Owners lift this stove fan hot, with one gloved finger. The handle must give 25 mm of clear height when pulled up, then get out of the way: at rest nothing may stand more than 13 mm above the plate that carries it. Dropped, it should still leave 5 mm for a fingertip.

Datum: the top of that plate, at its centre. The plate is 2 mm thick and 54 mm deep in y, with two 3.2 mm holes at y = ±22. Below it, heat sinks close in to 11 mm on either side in x at 23 mm down; the space behind the plate is free. The handle must not come out of its holes at any tilt.

It takes a 20 N pull at its middle, among parts at about 100 °C. 60,000 a year.

A sliding bow of wire meets both heights. Pulled up, it leaves 29 mm under its peak, and at least 25 mm over the middle 32 mm. Let go, it sinks into its holes.

The pull bends the bow with 10 × 22 = 220 N mm. In 1.5 mm wire (0.331 mm³) that is 660 MPa, too much for soft stainless but well inside hard-drawn 301 spring wire, which yields above 1,200 MPa.

The top is gabled by 15°, so when the bow's corners seat on the plate there is still 7.6 mm under the peak. The lower ends are bent over after the legs are through the holes. They reach 7.3 mm from the legs' axes, short of the sinks. One points sideways and the other to the rear: a tilt that would free one holds the other. Their inside radius is 2.25 mm, one and a half wire diameters, which hard wire takes without cracking.

The model, in OpenSCAD:

```openscad
/*
Handle, drawn between its stops: z = 0 is the middle of the plate's thickness, 1 mm below the datum.

From here it drops 5.7 mm and lifts 15.7 mm.
*/

$fn = 96;

TOP_HOLE_Y = 22;
WIRE_D = 1.5;
HANDLE_UP = 9.5;
HANDLE_DOWN = 18;
HANDLE_GABLE = 15;
HANDLE_R = 8;
HOOK_L = 7.3;
HOOK_R = 3;

knee = HOOK_R - HANDLE_DOWN;
eps = 0.01;

// straight wire from a to b in the XY plane, run on into the bends at its ends;
// lap = 0 leaves a free tip at a
module rod(a, b, lap = eps) {
    d = b - a;
    translate([a.x, a.y, 0])
        rotate([0, 90, atan2(d.y, d.x)])
            translate([0, 0, -lap])
                cylinder(d = WIRE_D, h = norm(d) + lap + eps);
}

// wire bent about the origin in the XY plane, from angle start
module bend(r, start, angle) {
    rotate(start)
        rotate_extrude(angle = angle)
            translate([r, 0])
                circle(d = WIRE_D);
}

// The gabled bow, with straight legs down to low.
module handle_bow(low) {
    slope = HANDLE_GABLE;
    y = TOP_HOLE_Y;
    peak = HANDLE_UP + y * tan(slope);
    // distances from the corners to the ends of their bends
    eave = HANDLE_R * tan((90 - slope) / 2);
    ridge = HANDLE_R * tan(slope);
    eave_y = y - eave * cos(slope);
    eave_z = HANDLE_UP + eave * sin(slope);
    ridge_y = ridge * cos(slope);
    ridge_z = peak - ridge * sin(slope);

    rotate([90, 0, 90]) {
        for (side = [0, 1])
            mirror([side, 0, 0]) {
                rod([y, low], [y, HANDLE_UP - eave]);
                translate([y - HANDLE_R, HANDLE_UP - eave, 0])
                    bend(HANDLE_R, 0, 90 - slope);
                rod([eave_y, eave_z], [ridge_y, ridge_z]);
            }
        translate([0, peak - HANDLE_R / cos(slope), 0])
            bend(HANDLE_R, 90 - slope, 2 * slope);
    }
}

// hook at the foot of a leg, pointing to +x with the leg along +y
module hook() {
    translate([HOOK_R, knee, 0])
        bend(HOOK_R, 180, 90);
    rod([HOOK_L, -HANDLE_DOWN], [HOOK_R, -HANDLE_DOWN], lap = 0);
}

module handle() {
    union() {
        handle_bow(knee);

        // the rear hook stands square to the front one, so no tilt threads them out
        translate([0, TOP_HOLE_Y, 0])
            rotate([90, 0, 90])
                hook();
        translate([0, -TOP_HOLE_Y, 0])
            rotate([90, 0, 180])
                hook();
    }
}

handle();
```
